A gearmotor drives the track wheel of a pool robot through this gear, under water with some sand. 40,000 a year.

All lengths are from the end of the motor shaft. The shaft is 8 mm thick, with two flats 6 mm apart that run 22.5 mm inward, and an M3 thread in its end. The wheel has an internal gear: module 2, 75 teeth, 20°, profile shift 0.25, on a centre 61 mm away. Its teeth run from 6.6 mm inward to 4.6 mm outward, where the wheel's web begins. Further in, from 8.6 to 26.5 mm, the shaft stands in a bore of 17 mm.

The motor gives 0.9 N·m at 115 rpm, and about 1.9 N·m at its peak, in both directions.

A 61 mm centre distance with 75 teeth leaves 14 for this gear. Fourteen teeth would be undercut at 20°, since that needs a shift of at least (17 - 14)/17 = 0.18. The ring's 0.25 covers it.

Glass-filled nylon is strong enough, can't rust and moulds to shape. The peak puts 1.9/0.014 = 136 N on teeth 9.6 mm wide, about 20 MPa at the root. That leaves out the notch: in a sharp corner the stress would be a multiple of this, and glass-filled nylon starts to crack there. The tooth roots therefore have a radius of 0.5 mm, with which the notch raises the peak only to about 35 MPa; the ring's teeth stop 0.7 mm short of the root, so it clears them.

The flats are the harder point. Inside the 17 mm bore there is room for a hub, so I run one of 14 mm inward and grip the flats over 21 mm. A moulded bore needs draft and would touch only at one end. Four narrow parallel lands therefore bear on the edges of the flats, at about 25 MPa at the peak.

A countersunk M3 screw in the shaft's end holds the gear. A groove between hub and teeth keeps the walls between 2 and 4 mm, so the teeth shrink evenly.

The model, in FreeCAD:

```python
"""Pinion. z points outward along the motor shaft, whose end lies at z = 162.6."""

import math

import FreeCAD as App
import Part
from FreeCAD import Vector

DRAFT = 0.6
TRACK_IN = 156
MODULE = 2
PINION_TEETH = 14
SHIFT = 0.25
BACKLASH = 0.3
ROOT_R = 0.5  # glass-filled nylon cracks from sharp roots; the ring's teeth stop 0.7 short of them
SHAFT_D, SHAFT_FLAT, SHAFT_END, PINION_END = 8, 3, 162.6, 165.6
GEAR_HUB_D = 14
LAND_Y = 1.7
PINION_HUB = 140.6


def polar(radius, angle, x=0, y=0):
    return Vector(x + radius * math.cos(math.radians(angle)), y + radius * math.sin(math.radians(angle)), 0)


def lean(height, angle=DRAFT):
    return abs(height) * math.tan(math.radians(angle))


def post(root, tip, diameter, draft=DRAFT):
    """A drafted boss or core, with its diameter at the tip."""
    return Part.makeCone(diameter / 2 + lean(tip - root, draft), diameter / 2, abs(tip - root), Vector(0, 0, root), Vector(0, 0, tip - root))


def turned(profile):
    """A profile of (radius, z), revolved about z."""
    points = [Vector(r, 0, z) for r, z in profile]
    return Part.Face(Part.makePolygon(points + points[:1])).revolve(Vector(0, 0, 0), Vector(0, 0, 1), 360)


def gear(teeth, tip, root, play, z0, z1, shift=SHIFT):
    """A drafted involute gear with a tooth toward +x; play widens the tooth at the pitch circle."""
    pressure, pitch = math.radians(20), MODULE * teeth / 2
    base = pitch * math.cos(pressure)

    def involute(r):
        a = math.acos(min(base / r, 1))
        return math.tan(a) - a

    def half(r):
        return math.degrees((MODULE * (math.pi / 2 + 2 * shift * math.tan(pressure)) + play) / (2 * pitch) + involute(pitch) - involute(r))

    # each flank is an arc through three points of the involute
    flank = Part.Arc(*[polar(r, half(r)) for r in (root, (root + tip) / 2, tip)]).toShape().Curve
    centre, radius = flank.Center, flank.Radius

    # centre of the root fillet, which touches the flank and the flat floor of the gap
    gap = 180 / teeth
    outward, along = polar(1, gap), polar(1, gap - 90)
    height = root * math.cos(math.radians(gap - half(root))) + ROOT_R
    reach = math.sqrt((radius + ROOT_R) ** 2 - (height - centre.dot(outward)) ** 2)
    corner = outward * height + along * (centre.dot(along) - reach)

    # the flanks run 2 degrees past the tip, and the tip flats then trim them
    end = polar(tip, half(tip))
    first = math.degrees(math.atan2(corner.y - centre.y, corner.x - centre.x))
    last = math.degrees(math.atan2(end.y - centre.y, end.x - centre.x)) - 2

    def outline(inset, z):
        fillet_r, flank_r = ROOT_R + inset, radius - inset
        upper = [
            polar(fillet_r, gap + 180, corner.x, corner.y),
            polar(fillet_r, (gap + first) / 2 + 180, corner.x, corner.y),
            polar(flank_r, first, centre.x, centre.y),
            polar(flank_r, (first + last) / 2, centre.x, centre.y),
            polar(flank_r, last, centre.x, centre.y),
        ]
        tooth = [Vector(p.x, -p.y, z) for p in upper] + [Vector(p.x, p.y, z) for p in reversed(upper)]
        edges = []
        for k in range(teeth):
            turn = App.Rotation(Vector(0, 0, 1), k * 360 / teeth)
            following = App.Rotation(Vector(0, 0, 1), (k + 1) * 360 / teeth)
            p = [turn.multVec(point) for point in tooth]
            edges += [
                Part.Arc(p[0], p[1], p[2]).toShape(),
                Part.Arc(p[2], p[3], p[4]).toShape(),
                Part.LineSegment(p[4], p[5]).toShape(),
                Part.Arc(p[5], p[6], p[7]).toShape(),
                Part.Arc(p[7], p[8], p[9]).toShape(),
                Part.LineSegment(p[9], following.multVec(tooth[0])).toShape(),
            ]
        return Part.Wire(edges)

    def flats(inset, z):
        r = (end.x - inset) / math.cos(math.radians(gap))
        points = [polar(r, (2 * k + 1) * gap) + Vector(0, 0, z) for k in range(teeth)]
        return Part.makePolygon(points + points[:1])

    inset = lean(z1 - z0)
    body = Part.makeLoft([outline(0, z0), outline(inset, z1)], True, True)
    return body.common(Part.makeLoft([flats(0, z0), flats(inset, z1)], True, True))


hub_end = PINION_HUB

pitch = MODULE * PINION_TEETH / 2
tip, root = pitch + MODULE * (SHIFT + 1), pitch + MODULE * (SHIFT - 1.25)
teeth = gear(PINION_TEETH, tip, root, -BACKLASH / 2, TRACK_IN, PINION_END)
pinion = teeth.fuse(post(TRACK_IN, hub_end, GEAR_HUB_D)).removeSplitter()
pinion = pinion.cut(turned([(6.8, PINION_END), (7, TRACK_IN + 2.6), (root - 2.4, TRACK_IN + 2.6), (root - 2.2, PINION_END)]))

# the bore is drafted, but for four parallel lands that bear on the edges of the flats
depth = SHAFT_END - hub_end
wide = LAND_Y + 0.25
narrow = wide - lean(depth)
between = Part.Face(Part.makePolygon([
    Vector(-6, -wide, hub_end),
    Vector(-6, wide, hub_end),
    Vector(-6, narrow, SHAFT_END),
    Vector(-6, -narrow, SHAFT_END),
    Vector(-6, -wide, hub_end),
])).extrude(Vector(12, 0, 0))
land_x = SHAFT_FLAT + 0.03
bore = post(hub_end, SHAFT_END, SHAFT_D + 0.05)
for x in (land_x, -5):
    bore = bore.cut(Part.makeBox(5 - land_x, 10, depth, Vector(x, -5, hub_end)).cut(between))
pinion = pinion.cut(bore)
pinion = pinion.cut(post(hub_end, hub_end + 1.2, SHAFT_D - 1.2, 50))

# ISO 10642 M3
pinion = pinion.cut(Part.makeCylinder(1.7, 4, Vector(0, 0, PINION_END - 4)))
pinion = pinion.cut(Part.makeCone(1.7, 3.4, 1.7, Vector(0, 0, PINION_END - 1.7)))

result = pinion.removeSplitter()
Part.show(result)
```
